Behind a toy robot's smoked visor a dark mask hides the electronics and frames two lit eyes. Design that mask, for 100,000 robots a year. Positions are from the head's centre: x sideways, y up, z forward.

- The visor's inner surface is domed and lies at z 22.4 in the middle. Its window runs from y -21.6 to 14.4 and is about 38.5 mm across at its widest.
- Two 5 mm LEDs stand at x ±8, y -0.5, pointing forward. The fronts of their flanges are at z 12.2.
- Their circuit board, 1 mm thick, has its front face at z 8.7 and one 2.4 mm hole, at x 0, y -0.5, for a 2.2 x 6.5 mm thread-forming screw. The mask carries the board.
- Four helmet fins, 1.6 mm thick, keep the mask from moving back. They lie outward from x ±14.2 at y -13 and 8.5, with their tips at z 8.5.
- No screw or wire may be seen through the visor.

The mask carries only a small board, so 1.2 mm of black ABS is enough. It is moulded to the visor's own curve with 0.08 mm between them, and fills the window.

A goggle-shaped hollow, about 28 mm wide, gives the eyes depth. Its floor is at z 14, and the floor's rear face, at z 12.8, clears the LED flanges by 0.6 mm. Two 5.1 mm holes centre the lamps.

The board needs one screw, in a 4.4 mm boss between the eyes. The screw's pilot hole ends at z 15.1, which is in front of the hollow's floor. A short stub in the hollow, up to z 16.4, covers it and reads as the bridge of a nose.

Notches 1.8 mm wide take the four fins, which set the mask's height. The notches' floors are at z 8.55, 0.05 mm in front of the fins, so the mask has 0.13 mm of play between fins and visor. It can't come out, and needs no fastening to the helmet.

The model, in CadQuery:

```python
"""Inner face."""

import math
import cadquery as cq

WALL = 1.5
DRAFT = 0.7
CORNER_R, ROOT_R = WALL / 2, 0.4  # inside corners between walls, and at the feet of ribs, bosses and stubs
PILOT_D = 1.7
BOSS_D = 4.4
HELMET = [(-28.5, 12, 17, 11.5, 2.2), (-24, 16.2, 21.6, 15, 2.25), (-18, 19.2, 23.6, 18.2, 2.25), (-9, 21.8, 24.8, 21, 2.2), (0, 22.8, 25, 22, 2.1)]
HELMET_TOP = 22.8
WINDOW = [(14.3, -21.6, 9.5), (19.4, -6, 30), (18.2, 14.4, 13)]
VISOR_THICK, FACE_RIM, FACE_WALL = 2.6, 7, 1.2
FACE_FINS, FIN_THICK = (-13, 8.5), 1.6  # heights of the two pairs of fins behind the face
GOGGLES = [(0, -3.6, 1.5), (5, -6, 3), (14.2, -6, 5), (14.2, 5, 5)]
EYE, EYE_FLOOR, EYE_BOARD_AT = (8, -0.5), 14, 8.7
SLOPE = math.tan(math.radians(DRAFT))


def both_sides(half):
    """A whole outline from its +x half, which runs upward."""
    return half + [(-x, *rest) for x, *rest in reversed(half) if x]


def contour(outline, z, inset=0.0):
    """The edges of an anticlockwise outline of corners (x, y, radius), set in by inset."""
    corners, edges = [], []
    for k, (x, y, radius) in enumerate(outline):
        a = (cq.Vector(x, y) - cq.Vector(*outline[k - 1][:2])).normalized()
        b = (cq.Vector(*outline[(k + 1) % len(outline)][:2]) - cq.Vector(x, y)).normalized()
        turn = math.atan2(a.cross(b).z, a.dot(b))
        tip = cq.Vector(x, y, z) + cq.Vector(-a.y - b.y, a.x + b.x) * (inset / (1 + a.dot(b)))
        r = max(radius - inset * math.copysign(1, turn), 0.3)
        run = r * math.tan(abs(turn) / 2)
        middle = tip + (b - a).normalized() * (r * (1 / math.cos(turn / 2) - 1))
        corners.append((tip - a * run, middle, tip + b * run))
    for (start, middle, end), following in zip(corners, corners[1:] + corners[:1]):
        edges.append(cq.Edge.makeThreePointArc(start, middle, end))
        edges.append(cq.Edge.makeLine(end, following[0]))
    return edges


def tiers(outline, *levels):
    """A solid through the outline at each (z, inset)."""
    rings = [contour(outline, z, inset) for z, inset in levels]
    faces = [cq.Face.makeFromWires(cq.Wire.assembleEdges(ring)) for ring in (rings[0], rings[-1])]
    for low, high in zip(rings, rings[1:]):
        for a, b in zip(low, high):
            if a.geomType() == "LINE":
                corners = [a.startPoint(), a.endPoint(), b.endPoint(), b.startPoint()]
                faces.append(cq.Face.makeFromWires(cq.Wire.makePolygon(corners, close=True)))
            else:
                faces.append(cq.Face.makeRuledSurface(a, b))
    return cq.Workplane(obj=cq.Solid.makeSolid(cq.Shell.makeShell(faces)))


def turned(profile, at=(0, 0)):
    """A profile of (radius, z) revolved about z."""
    return (
        cq.Workplane("XZ", origin=(*at, 0))
        .polyline(profile)
        .close()
        .revolve(360, (0, 0, 0), (0, 1, 0))
    )


def section(x, y0, y1, high, n, base, slope):
    """Half a superellipse across x, from y0 to y1, standing on z = base; it leans in by the draft."""
    y, half, rise = (y0 + y1) / 2, (y1 - y0) / 2, high - base
    lean = min(slope * abs(rise), 0.6 * half)
    fine = []
    for k in range(401):
        t = k * math.pi / 400
        u = abs(math.sin(t)) ** (2 / n) if 0 < k < 400 else 0
        across = math.copysign(abs(math.cos(t)) ** (2 / n), math.cos(t))
        fine.append(cq.Vector(x, y + (half - lean * u) * across, base + rise * u))
    run = [0.0]
    for a, b in zip(fine, fine[1:]):
        run.append(run[-1] + (b - a).Length)
    points = [fine[0]]
    for k in range(1, 12):
        s = run[-1] * k / 12
        i = next(i for i in range(400) if run[i + 1] > s)
        points.append(fine[i] + (fine[i + 1] - fine[i]) * ((s - run[i]) / (run[i + 1] - run[i])))
    points.append(fine[-1])
    ways = [cq.Vector(0, -lean, way * rise).normalized() * (run[-1] / 12) for way in (1, -1)]
    arch = cq.Edge.makeSpline(points, tangents=ways, parameters=[float(k) for k in range(13)], scale=False)
    return cq.Wire.assembleEdges([arch, cq.Edge.makeLine(cq.Vector(x, y0, base), cq.Vector(x, y1, base))])


def even(rows, count):
    """Rows at even steps, on curves that pass through the given ones and never overshoot them."""
    steps = [math.hypot(b[0] - a[0], max(abs(v - u) for u, v in zip(a[1:4], b[1:4]))) for a, b in zip(rows, rows[1:])]
    rates = [[(v - u) / h for u, v in zip(a, b)] for a, b, h in zip(rows, rows[1:], steps)]
    slopes = [rates[0], *([2 * p * q / (p + q) if p * q > 0 else 0 for p, q in zip(a, b)] for a, b in zip(rates, rates[1:])), rates[-1]]
    out = []
    for i in range(count):
        s, k = i * sum(steps) / (count - 1), 0
        while k < len(steps) - 1 and s > steps[k]:
            s, k = s - steps[k], k + 1
        t, h = s / steps[k], steps[k]
        out.append([(1 + 2 * t) * (1 - t) ** 2 * a + t * (1 - t) ** 2 * h * p + t * t * (3 - 2 * t) * b + t * t * (t - 1) * h * q
                    for a, b, p, q in zip(rows[k], rows[k + 1], slopes[k], slopes[k + 1])])
    return out


def helmet_body(wall, count=16):
    """The front half of the helmet, set in by wall and lofted upward to its domed top."""
    rows = [(y, -half, half, front, n) for y, half, front, back, n in HELMET]
    laid = []
    for k, (x, y0, y1, high, n) in enumerate(rows):
        a, b = rows[max(k - 1, 0)], rows[min(k + 1, len(rows) - 1)]
        thick = [wall * math.hypot(1, (b[i] - a[i]) / (b[0] - a[0])) for i in (1, 2, 3)]
        laid.append((x, y0 + thick[0], y1 - thick[1], high - thick[2], n))
    x, y0, y1, high, n = laid[-1]
    for t in (0.15, 0.3, 0.45, 0.6, 0.72, 0.82, 0.9, 0.95, 0.98, 0.995):
        f = math.sqrt(1 - t**2)
        laid.append((x + (HELMET_TOP - wall - x) * t, y0 * f, y1 * f, high * f, n + (2 - n) * t))
    laid = even(laid, count)
    near = [(laid[max(k - 1, 0)], laid[min(k + 1, count - 1)]) for k in range(count)]
    steep = [min(math.hypot(1, (b[2] - a[2]) / (b[0] - a[0])), 3) for a, b in near]
    sections = [section(*row, -0.3, 0.026 * s) for row, s in zip(laid, steep)]
    return cq.Workplane(obj=cq.Solid.makeLoft(sections)).rotate((0, 0, 0), (0, 0, 1), 90)


def face_ends():
    y0, y1 = WINDOW[0][1] - 0.1, WINDOW[-1][1] + 0.2
    return (
        cq.Workplane("XY", origin=(0, (y0 + y1) / 2, FACE_RIM))
        .rect(60, y1 - y0)
        .extrude(30 - FACE_RIM, taper=DRAFT)
    )


def face_keys(z0, z1, grow=0.0):
    """Ribs that widen by the draft from their free end z0 toward their root z1."""
    x0, x1 = 14.2, 20 + 10 * grow
    lean = (z0 - z1) * SLOPE
    return (
        cq.Workplane("XY", origin=(0, 0, z1))
        .pushPoints([(s * (x0 + x1) / 2, y) for s in (1, -1) for y in FACE_FINS])
        .rect(x1 - x0 + 2 * lean, FIN_THICK + 2 * grow + 2 * lean)
        .extrude(z0 - z1, taper=DRAFT)
    )


def goggles(grow=0.0):
    return tiers(both_sides(GOGGLES), (EYE_FLOOR - grow, 0.2 - grow), (30, -grow))


def nose():
    z0, z1, r = EYE_FLOOR - 0.5, EYE_FLOOR + 2.4, BOSS_D / 2
    return turned([(0, z0), (r, z0), (r - (z1 - z0) * SLOPE, z1), (0, z1)], (0, EYE[1]))


def cove(at, d, tip, floor, taper=1, radius=ROOT_R):
    """The round in which a post, of diameter d at its tip, runs into the flat floor above it."""
    r = d / 2 + taper * SLOPE * (floor - tip - radius) - 0.02
    top, under = floor - radius, floor + 0.3
    diagonal = radius * math.sqrt(0.5)
    return (
        cq.Workplane("XZ", origin=(*at, 0))
        .moveTo(r + radius, floor)
        .threePointArc((r + radius - diagonal, top + diagonal), (r, top))
        .lineTo(r - 0.3, top)
        .lineTo(r - 0.3, under)
        .lineTo(r + radius, under)
        .close()
        .revolve(360, (0, 0, 0), (0, 1, 0))
    )


def boss(at, tip, root, floor):
    """A boss for a screw, from its tip to its root in the wall. floor: the flat face that it is rounded into."""
    r = BOSS_D / 2
    post = turned([(0, tip), (r, tip), (r + 0.75 * (root - tip) * SLOPE, root), (0, root)], at)
    return post, cove(at, BOSS_D, tip, floor, 0.75)


def pilot(at, tip, deep):
    r = PILOT_D / 2
    return turned([(0, tip), (r + 0.25, tip), (r, tip + 0.4), (r - 0.0095 * deep, tip + deep), (0, tip + deep)], at)


def make_inner_face():
    """The dark mask behind the visor, with the hollow of the eyes."""
    face = helmet_body(VISOR_THICK + 0.08).intersect(face_ends())
    face = face.cut(helmet_body(VISOR_THICK + 0.08 + FACE_WALL).cut(goggles(FACE_WALL)))
    lining = sorted(face.faces().vals(), key=lambda f: f.Area())[-2]
    face = face.newObject(lining.innerWires()[0].Edges()).fillet(CORNER_R)

    hollow = goggles().faces("<Z").edges().fillet(FACE_WALL / 2)
    face = face.cut(hollow.cut(nose()))

    at = (0, EYE[1])
    post, foot = boss(at, EYE_BOARD_AT, EYE_FLOOR - 0.6, EYE_FLOOR - FACE_WALL)
    face = face.union(post).union(foot).cut(pilot(at, EYE_BOARD_AT, 6.4))

    # seats for 5 mm LEDs
    seats = (
        cq.Workplane("XY", origin=(0, 0, EYE_FLOOR - 2))
        .pushPoints([EYE, (-EYE[0], EYE[1])])
        .circle(5.1 / 2)
        .extrude(3)
    )
    return face.cut(seats).cut(face_keys(FACE_RIM + 1.55, 5, 0.1))


result = make_inner_face()
```
